Four quadcopter arms meet at the frame's centre, between two flat plates 10 mm apart. A loose piece is wanted there to line up their roots during assembly. All distances are from the centre.

1. The arms lie at 90° to each other. Each has a slot 6.5 mm wide on its centre line, open inward, starting 7 mm out. The slot's mouth corners are rounded to 2.5 mm.
2. A screw head 5.7 mm across sits in each slot, 21.6 mm out, and must stay free.
3. Both plates have a 5.5 mm centre hole, which must stay open right through.
4. Any arm must slide out along its slot while the piece stays in place.
5. Bolts carry the flight loads; this piece only locates.
6. Need: 2,000 a year, for outdoor use.

A cross does the job: a hub with one finger in each slot. It carries no flight load and needs no sheet of its own: it is routed from the arms' 10 mm carbon-epoxy sheet, which fills the gap between the plates.

The fingers are 6.4 mm wide, 0.05 mm of play a side, so they guide the slots yet let an arm slide off. The hub is 13.9 mm square, again 0.05 mm short of the roots. The fingers end 15 mm out, 3.7 mm before the screw heads. Inner corners of 2.5 mm radius follow the slot mouths and suit a router cutter.

With the tips rounded too, each flank is straight for only about 3 mm. The key therefore centres the arms but cannot set their angle by itself. Chamfers of 0.5 mm ease it into the slots, and a 5.5 mm hole continues those of the plates.

The model, in CadQuery:

```python
"""Root key."""

import cadquery as cq

ARM_T = 10
ARM_CHAMFER = 0.5
ACCESS_D = 6.5  # passes the head of a stack screw
CENTRE_D = 5.5
MITRE_R = 1
KEY_HUB = 14
KEY_SPAN = 30
KEY_R = 2.5
KEY_PLAY = 0.05  # a side, in the forks of the roots

hub = KEY_HUB - 2 * KEY_PLAY
finger = ACCESS_D - 2 * KEY_PLAY


def on_mitre(edge):
    """Whether an upright edge is a corner of the hub, on a diagonal."""
    centre = edge.Center()
    return abs(abs(centre.x) - abs(centre.y)) < 0.01


key = (
    cq.Workplane("XY")
    .rect(hub, hub)
    .extrude(ARM_T)
    .union(cq.Workplane("XY").rect(KEY_SPAN, finger).extrude(ARM_T))
    .union(cq.Workplane("XY").rect(finger, KEY_SPAN).extrude(ARM_T))
)
key = key.edges("|Z").filter(lambda e: not on_mitre(e)).fillet(KEY_R)
key = key.edges("|Z").filter(on_mitre).fillet(MITRE_R)
key = key.faces(">Z").workplane(origin=(0, 0, ARM_T)).hole(CENTRE_D)
key = key.faces("|Z").edges().chamfer(ARM_CHAMFER)

result = key
```
